Four of these uprights stand at the corners of a 5 t hoist trolley and join its wheels, cross tubes and drum unit; we need 2,400 a year. Heights count from the cross tube's axis, on the upright's centre line. The 64 mm tube passes right through and presses on the upright with up to 47 kN, or 57 kN at the load test. Two M12 rods run parallel to it, 44 mm below and 30 mm to either side. A 30 mm wheel axle, also parallel, is clamped through at +183; a 42 mm sleeve round it stands between the upright's walls, so that its nut doesn't draw them in. At right angles, two of the four take three M12 x 35 screws with 18 mm heads at +91, +152 and +233 for the drum unit, their heads on the upright's side. An 8 mm side plate is welded to the face toward the wheel, and a 60 mm wide beam may be welded on top at +255. It works in dusty halls.

The tube needs a wide wall and the screws need a hollow to work in, so I take a rectangular hollow section, 100 x 60 x 8 mm, in S355, sawn 315 mm long. The 100 mm faces leave 17.8 mm of wall on each side of the 64.4 mm tube hole.

The wall follows from the tube's push. The tube levers between the two walls that it passes through, so each takes the whole push. Between the rods' 13.5 mm holes stand 46.5 mm of wall: 57,000 / (46.5 x 8) = 153 MPa at the load test. The upright ends 27.8 mm under the tube's hole, so nothing props this strip from below, and it hands the push to its sides in shear: 57,000 / (2 x 27.8 x 8) = 128 MPa, where S355 yields at 205 MPa. A 5 mm wall would have 245 MPa before any local peak, which is too near yield, and 205 MPa in shear, which is yield.

Holes that lie in line through both walls are cut in one set-up, so that tube and axle stay parallel. The three screw holes open to 22 mm in the outer wall, which lets the 18 mm heads and their key through. A fourth 13.5 mm hole lies in that wall at +53.

The part in build123d (millimetres):

```python
"""Post. Hollow section 100 x 60 x 8. The wide holes in its outer wall let a key reach the drum unit's screws.

z is up and counts from 80 mm below the cross tube's axis; the tube runs along x.
"""

from build123d import *

CLEAR = {3: 3.2, 4: 4.5, 5: 5.5, 6: 6.6, 8: 9, 10: 11, 12: 13.5, 16: 17.5}
BEARINGS = {"6204": (20, 47, 14), "6205": (25, 52, 15), "6306": (30, 72, 19), "6207": (35, 72, 17), "NJ206": (30, 62, 16), "NJ208": (40, 80, 18),
            "NJ204": (20, 47, 14), "6201": (12, 32, 10), "LR5201": (12, 35, 15.9)}
RUN_Z = 213
FOOT_Z, TOP_Z = 20, 335
POST_W = 60
POST_L = 100
POST_R = 10
POST_WALL = 8  # the tube bears on the strip of wall between the rods' holes
POST_BOLT_Z, POST_SPARE_Z, ACCESS_D = (171, 232, 313), 133, 22
TUBE_Z = 80
TUBE_HOLE = 64.4
ROD_Z = 36
ROD_OFF = 30
WHEEL_D = 100
WHEEL_Z = RUN_Z + WHEEL_D / 2
LOW = (Align.CENTER, Align.CENTER, Align.MIN)
CUT = Mode.SUBTRACT


def drill(points, d, depth, into=(0, 0, -1)):
    with Locations(*[Plane(p, z_dir=into) for p in points]):
        Cylinder(d / 2, depth, align=LOW, mode=CUT)


def circles(points, d, mode=CUT):
    with Locations(*points):
        Circle(d / 2, mode=mode)


with BuildPart() as post:
    with BuildSketch(Plane.XY.offset(FOOT_Z)):
        RectangleRounded(POST_W, POST_L, POST_R)
        RectangleRounded(POST_W - 2 * POST_WALL, POST_L - 2 * POST_WALL, POST_R - POST_WALL, mode=CUT)
    extrude(amount=TOP_Z - FOOT_Z)
    with BuildSketch(Plane.YZ):
        circles([(0, TUBE_Z)], TUBE_HOLE, Mode.ADD)
        circles([(0, WHEEL_Z)], BEARINGS["6306"][0], Mode.ADD)
        circles([(k * ROD_OFF, ROD_Z) for k in (-1, 1)], CLEAR[12], Mode.ADD)
    extrude(amount=POST_W, both=True, mode=CUT)
    drill([(0, POST_L / 2, z) for z in POST_BOLT_Z], CLEAR[12], POST_L, (0, -1, 0))
    drill([(0, POST_L / 2, z) for z in POST_BOLT_Z], ACCESS_D, POST_WALL, (0, -1, 0))
    drill([(0, POST_L / 2, POST_SPARE_Z)], CLEAR[12], POST_WALL, (0, -1, 0))

result = post.part
```
